- Slides 2.5 mm forward to lock a router's spindle; springs return it.
- Datum: spindle axis, on the sliding face; x forward, z up.
- Guides 25.4 mm apart, from x −14 to 13; a cover 2.2 mm above the face.
- Stops on the frame: a wall at x −19.9 at rest, and the guides' rear ends at x −14 when pulled. A 6 mm wide lug stands in the middle at x −16.4.
- Collar on the spindle: 18 mm across, four notches 5.3 mm wide, reaching in to 6.5 mm radius.
- Two springs along x at y ±17.5, 3.2 mm inside and 9.2 mm long at rest, push back from the frame at x −7.3.
- Finger grip: meets the plate at x 18.5; its M2 screw lies at z 15.3.
- Load: 10 N·m on the spindle. Dusty air.
- 50,000 a year.

At 10 N·m a tooth working 7.95 mm from the axis carries 1,260 N. That calls for hardened steel, and a flat plate with one bend is a stamping: C45, 2 mm thick.

A window surrounds the collar, with the tooth on its rear edge. The tooth is 4.5 mm wide, so it finds a notch easily, and sees 1,260/(4.5 x 2) = 140 MPa in shear. At rest it clears the collar by 0.4 mm; pulled, it reaches 2.1 mm into the notch.

The body is 25 mm wide with straight sides 28 mm long, so it does not tilt and jam in the guides. Ears at the back meet the frame at both ends of the stroke. Each ear has a peg 2.4 mm wide that fits inside its spring. The rear edge is notched to pass the lug.

At the front an 8 mm tab bends up on a 3 mm radius and takes the grip's screw.

The part in CadQuery (millimetres):

```python
"""Lock plate."""

import math
import cadquery as cq

SLIDEWAY_Z = 64.5
LOCK_T = 2
LOCK_W = 25
LOCK_REST = -19.9
LOCK_BACK = -15.5
LOCK_TAB = 16.5
LOCK_BEND_R, LOCK_SCREW_Z, LOCK_SCREW_D, LOCK_TAB_TOP, LOCK_EAR, LOCK_SPRING_Y = 3, 79.8, 2, 82.2, -16.5, 17.5
TOOTH = (-9.4, 4.5)  # tip and width
WINDOW_HALF = [(10, 4, 3), (5, 9.6, 3), (-7.5, 9.6, 3), (-11.7, 5, 1), (-11.7, TOOTH[1] / 2, 0.5), (TOOTH[0], TOOTH[1] / 2, 0.5)]  # x, y, radius
LOCK_WINDOW = WINDOW_HALF + [(x, -y, r) for x, y, r in WINDOW_HALF[::-1]]


def lock_plate_outline(end):
    """Corners (x, y, radius), from the tab's end round one spring's ear and peg to the back, and on round the other."""
    w, y, front = LOCK_W / 2, LOCK_SPRING_Y, LOCK_TAB - LOCK_BEND_R - 0.8
    half = [(end, -4, 0), (front, -4, 0.7), (front, -w, 1), (LOCK_EAR, -w, 0.3), (LOCK_EAR, 1.2 - y, 0), (LOCK_EAR + 4, 1.2 - y, 0.6), (LOCK_EAR + 4, -1.2 - y, 0.6),
            (LOCK_EAR, -1.2 - y, 0), (LOCK_EAR, -2.1 - y, 0), (LOCK_REST, -2.1 - y, 1), (LOCK_REST, -7, 1), (LOCK_BACK, -4, 1)]
    return half + [(x, -y, r) for x, y, r in half[::-1]]


def rounded(corners):
    body = cq.Workplane("XY").polyline([c[:2] for c in corners]).close().extrude(LOCK_T)
    for x, y, r in corners:
        if r:
            body = body.edges(cq.selectors.NearestToPointSelector((x, y, LOCK_T / 2))).fillet(r)
    return body


bend, top = LOCK_TAB - LOCK_BEND_R, LOCK_TAB_TOP - SLIDEWAY_Z
outer_r = LOCK_BEND_R + LOCK_T
c45 = math.sqrt(0.5)

plate = rounded(lock_plate_outline(bend)).cut(rounded(LOCK_WINDOW))

# the bend and the upright tab, drawn from the side
tab = (
    cq.Workplane("XZ")
    .moveTo(bend, 0)
    .threePointArc((bend + outer_r * c45, outer_r * (1 - c45)), (bend + outer_r, outer_r))
    .lineTo(bend + outer_r, top)
    .lineTo(LOCK_TAB, top)
    .lineTo(LOCK_TAB, outer_r)
    .threePointArc((bend + LOCK_BEND_R * c45, outer_r - LOCK_BEND_R * c45), (bend, LOCK_T))
    .close()
    .extrude(4, both=True)
    .edges(">Z and |X")
    .fillet(1)
)
screw_hole = (
    cq.Workplane("YZ", origin=(LOCK_TAB, 0, LOCK_SCREW_Z - SLIDEWAY_Z))
    .circle(LOCK_SCREW_D / 2)
    .extrude(LOCK_T)
)

result = plate.union(tab.cut(screw_hole))
```
